A mower's cutter disc, 184 mm across and 2 mm thick, has to run true at 3,000 rpm on the end of a motor shaft, and this hub joins the two. From the disc's upper face, the 8 mm shaft comes down to 2 mm below, with an M4 thread in its end and a flat 3 mm from its centre up to 16 above; the motor's pilot ends 21.7 above, fixed screws and their washers come in to 17.5 mm radius from 11 above, and the disc has a 14 mm centre hole and three 4.5 mm holes on a 25 mm circle. A guard with a 35.5 mm opening must pass over the hub; peak torque is 0.4 N m, a lost blade would pull sideways with 154 N, and 10,000 hubs are made a year.

Running true decides the process: pilot, seating face and bore are turned in one chucking, so disc and shaft share one axis. Aluminium 6061-T6 is light, which helps the brake, and holds threads.

The bore is 8.02 mm over a length of 20 mm, two and a half times the shaft's diameter, which keeps the disc square. A 13.9 mm pilot centres the disc and ends level with the shaft, so a washer and an M4 screw hold the hub on.

The flange is 34 mm across, to pass the guard's opening, and 7 mm thick, which gives the three M4 disc screws their thread. Above it a 19 mm boss stays inside the fixed screw heads. Its 5.5 mm wall holds an M5 set screw at 12 mm, on the shaft's flat, to carry the torque.

CAD program (CadQuery, mm):

```python
"""Blade hub."""

import cadquery as cq

MOTOR_SHAFT_D = 8
DISC_T = 2
HUB_PCD = 25
HUB_D, HUB_FLANGE, HUB_BOSS_D, HUB_L, HUB_PILOT_D, HUB_SET_Z = 34, 7, 19, 18, 14, 12


def turned(*outline):
    """A solid of revolution about z from (diameter, z) corners."""
    return (
        cq.Workplane("XZ")
        .polyline([(d / 2, z) for d, z in outline])
        .close()
        .revolve(360, (0, 0, 0), (0, 1, 0))
    )


def hub_outline():
    return [(HUB_PILOT_D - 0.7, -DISC_T), (HUB_PILOT_D - 0.1, 0.3 - DISC_T), (HUB_PILOT_D - 0.1, 0), (HUB_D - 1, 0), (HUB_D, 0.5), (HUB_D, HUB_FLANGE - 0.5), (HUB_D - 1, HUB_FLANGE),
            (HUB_BOSS_D, HUB_FLANGE), (HUB_BOSS_D, HUB_L - 0.5), (HUB_BOSS_D - 1, HUB_L)]


hub = (
    turned((MOTOR_SHAFT_D + 0.02, -DISC_T), *hub_outline(), (MOTOR_SHAFT_D + 0.02, HUB_L))
    .copyWorkplane(cq.Workplane("XY"))
    .polarArray(HUB_PCD / 2, 60, 360, 3)
    .circle(4 / 2)
    .cutBlind(HUB_FLANGE + 1)
    .copyWorkplane(cq.Workplane("YZ", origin=(0, 0, HUB_SET_Z)))
    .circle(5 / 2)
    .cutBlind(HUB_BOSS_D)
)

result = hub
```
